Design the piston of a double-acting air cylinder with position sensing. Datum: its underside, z up.
- Cylinder: 20 mm H8 bore. At the ends of travel, 16.6 mm are free for piston and washer together.
- Seal: slim profile, 20x14x2.1 mm.
- Ring magnet: 16 mm outside, 10 mm bore, 4 mm thick; brittle, must not be squeezed.
- Plastic guide ring round the magnet: 19.85 mm outside, 4 mm high.
- Washer: 18 mm, bore 6.4 mm, 1.6 mm thick, over magnet and guide ring.
- Rod: 8 mm, M6 stud 9.6 mm long from above; turned by a 3 mm hexagon key that must reach it from below.
- Underside lands on a rubber disc, 17 mm outside and 9 mm inside.
- Up to 6 bar, 188 N.
- 1,200 pieces yearly.

The guide ring should touch the bore, not the metal. So the piston is 19.6 mm across, smaller than the 19.85 mm ring, and soft 6061-T6 is good enough. It is turned, grooved and tapped in one chucking.

The main part is 9 mm long, with a groove 2.65 mm wide and 14 mm across at the floor for the seal. Above it a 9.9 mm boss centres the magnet. The boss is 4.2 mm high, 0.2 mm more than the magnet, so the washer clamps on the boss and the magnet stays unsqueezed. The total of 13.2 mm, with the washer, fits the 16.6 mm room.

The M6 thread runs right through to let the key reach the stud, which fills the upper 8 mm. That joint needs a sealing thread lock, or air would pass along it. Two 2.5 mm holes, 12 mm apart in the underside, hold the piston against the key's torque.

CAD program (build123d, mm):

```python
"""Piston."""

from math import radians, tan
from build123d import *

PISTON_D, PISTON_L, PISTON_GROOVE_Z, BOSS_D, BOSS_L = 19.6, 9, 4, 9.9, 4.2
WRENCH_X, WRENCH_D, WRENCH_DEEP = 6, 2.5, 2.5  # two pins hold the piston while the rod is screwed in
BIG_GROOVE_W = 2.65
PISTON_GROOVE_D = 14
POINT = 140
LEAD = 0.3
BREAK = 0.2


def mouth(at, into):
    """The place of a hole that starts at this point and runs along into."""
    return Plane(origin=at, z_dir=-Vector(into)).location


def turned(points):
    """The solid that a half section of (radius, z) points sweeps about z."""
    with BuildPart() as solid:
        with BuildSketch(Plane.XZ):
            Polygon(*points, align=None)
        revolve(axis=Axis.Z)
    return solid.part


def drilled(d, deep, lead=0.0):
    """A blind hole below z = 0, with its drill point."""
    rim = [(d / 2 + lead, 0), (d / 2, -lead)] if lead else [(d / 2, 0)]
    return turned([(0, 0), *rim, (d / 2, -deep), (0, -deep - d / 2 / tan(radians(POINT / 2)))])


r, top, groove_top = PISTON_D / 2, PISTON_L + BOSS_L, PISTON_GROOVE_Z + BIG_GROOVE_W
with BuildPart() as piston:
    with BuildSketch(Plane.XZ):
        Polygon((0, 0), (r - LEAD, 0), (r, LEAD), (r, PISTON_GROOVE_Z), (PISTON_GROOVE_D / 2, PISTON_GROOVE_Z), (PISTON_GROOVE_D / 2, groove_top), (r, groove_top),
                (r, PISTON_L), (BOSS_D / 2, PISTON_L), (BOSS_D / 2, top - LEAD), (BOSS_D / 2 - LEAD, top), (0, top), align=None)
    revolve(axis=Axis.Z)
    with Locations((0, 0, top), mouth((0, 0, 0), (0, 0, 1))):  # M6 right through
        CounterSinkHole(6 / 2, 6 / 2 + BREAK, top, counter_sink_angle=90)
    with Locations(*[mouth((x, 0, 0), (0, 0, 1)) for x in (-WRENCH_X, WRENCH_X)]):
        add(drilled(WRENCH_D, WRENCH_DEEP), mode=Mode.SUBTRACT)

result = piston.part
```
